The camera head of an inspection robot turns endlessly on a hollow stainless spindle, driven by a 17-tooth stainless pinion of module 0.8 whose axis is 28 mm from the spindle's. We need the large gear, which must turn the head at 48°/s from the pinion's 25 rpm, and also let it slip at 2.5 N m when somebody twists it. The gear runs on a part of the spindle that is 20 mm in diameter and has two flats, between two steel washers 40.2 mm across that turn with the spindle; a disc spring presses the stack together with 650 N. The pinion's teeth are 6 mm long. It works in dry gas, greased, and 200 are made a year.

With 28 mm between centres and 17 teeth of module 0.8 on the pinion, the gear has 53 teeth. The ratio of 3.12 turns 25 rpm into 8 rpm, the 48°/s asked for.

It is also the clutch disc, so it has no key. Both faces rub on the washers from the 20 mm bore out to the washers' rim, at a mean radius of 15.6 mm. Slipping at 2.5 N m under 650 N needs a friction of 2500 / (2 x 650 x 15.6) = 0.12, which greased bronze on steel can give; the spring's force is adjusted at assembly.

Phosphor bronze also runs well on the stainless spindle and pinion. I turn a plain disc, 5 mm thick, and hob it. There is no hub, since the faces must lie flat on the washers. The pinion overlaps by 0.5 mm at each side. At the slip torque the teeth carry 118 N, roughly 70 MPa at the root.

The model, in build123d:

```python
"""Rotate gear."""

import math
from build123d import *

LEAD_IN = 0.4
BACKLASH = 0.1  # of the module, on each gear
SPINDLE_THREAD = (20, 1)
SPACER_X = -20
ROTATE_WASHER_T, ROTATE_FACE = 1.5, 5
ROTATE_SPRING = (20.4, 40, 1, 1.9)  # DIN 2093 C 40, pressed from 2.3 to 1.9 high, 650 N: the nut is set so that the gear slips at 2.5 N m
ROTATE_M = 0.8
ROTATE_Z = 53


def polar(r, angle):
    return r * math.cos(math.radians(angle)), r * math.sin(math.radians(angle))


def chamfered(corners):
    """A closed outline of (r, z); a third number chamfers that corner."""
    points = []
    for before, corner, after in zip(corners[-1:] + corners[:-1], corners, corners[1:] + corners[:1]):
        for other in (before, after) if len(corner) > 2 else ():
            share = corner[2] / math.dist(corner[:2], other[:2])
            points.append(tuple(a + (b - a) * share for a, b in zip(corner[:2], other[:2])))
        points += [corner] if len(corner) == 2 else []
    return points


def half_section(corners):
    """The face that is revolved about z."""
    return Face(Wire.make_polygon([(r, 0, z) for r, z in chamfered(corners)]))


def cutter(*corners):
    """A hole's shape, with its mouth at z = 0, from the mouth down; it reaches 30 above."""
    return Solid.revolve(half_section([(0, 30), (corners[0][0], 30), *corners]), 360, Axis.Z)


def seat(d, depth, lead=LEAD_IN):
    return [(d / 2 + lead, 0), (d / 2, -lead), (d / 2, -depth), (0, -depth)]


def holes(plane, points, corners, open_above=False):
    """Cuts a hole at each point of the plane, against its normal; open_above clears the way down to it."""
    tool = cutter(*corners) if open_above else Solid.revolve(half_section([(0, 0), *corners]), 360, Axis.Z)
    add([plane.location * Pos(*p) * tool for p in points], mode=Mode.SUBTRACT)


def prism(sketch, z0, z1, plane=Plane.XY, mode=Mode.ADD):
    """Extrudes a sketch between two heights above the plane."""
    extrude((plane.offset(z0).location * sketch).faces(), amount=z1 - z0, dir=plane.z_dir, mode=mode)


def disc(d, at=(0, 0)):
    with BuildSketch() as round_face:
        with Locations(at):
            Circle(d / 2)
    return round_face.sketch


def underside(z):
    """A plane that looks down, with x as it is: its y is -y."""
    return Plane((0, 0, z), x_dir=(1, 0, 0), z_dir=(0, 0, -1))


def tooth_flank(m, teeth, thin):
    """(radius, angle from the tooth's middle) up one involute flank, 20 degrees."""
    pitch = m * teeth / 2
    base, root, tip = pitch * math.cos(math.radians(20)), pitch - 1.25 * m, pitch + m
    involute = lambda r: math.tan(math.acos(min(base / r, 1))) - math.acos(min(base / r, 1))
    low = max(base, root)
    radii = [root] * (root < low) + [low + (tip - low) * (k / 4) ** 1.5 for k in range(5)]
    return [(r, math.degrees((math.pi * m / 2 - thin) / (2 * pitch) + involute(pitch) - involute(r))) for r in radii]


def gear_face(m, teeth):
    """A spur gear's outline, with a tooth on +x."""
    flank, step, edges = tooth_flank(m, teeth, BACKLASH * m), 360 / teeth, []
    for middle in (k * step for k in range(teeth)):
        up, down = ([Vector(*polar(r, middle + way * a)) for r, a in flank] for way in (-1, 1))
        for side in (up, down):
            edges += [Edge.make_spline(side[-5:])] + [Edge.make_line(*side[:2])] * (len(side) > 5)
        edges.append(Edge.make_three_point_arc(up[-1], polar(flank[-1][0], middle), down[-1]))
        edges.append(Edge.make_three_point_arc(down[0], polar(flank[0][0], middle + step / 2), polar(flank[0][0], middle + step - flank[0][1])))
    return Face(Wire.combine(edges)[0])


def toothed(bore, hub_d, hub, m, teeth, face):
    with BuildPart() as gear:
        extrude(Pos(Z=face[0]) * gear_face(m, teeth), amount=face[1] - face[0], dir=(0, 0, 1))
        prism(disc(hub_d), *hub)
        holes(Plane.XY.offset(hub[1]), [(0, 0)], seat(bore, hub[1] - hub[0], 0.3))
        holes(underside(hub[0]), [(0, 0)], seat(bore, 1, 0.3))
    return gear.part


ROTATE_GEAR_X = SPACER_X - ROTATE_WASHER_T - ROTATE_FACE
ROTATE_TEETH = (ROTATE_GEAR_X, ROTATE_GEAR_X + ROTATE_FACE)
ROTATE_GEAR = (SPINDLE_THREAD[0] + 0.05, ROTATE_SPRING[1], ROTATE_TEETH, ROTATE_M, ROTATE_Z, ROTATE_TEETH)

result = toothed(*ROTATE_GEAR)
```
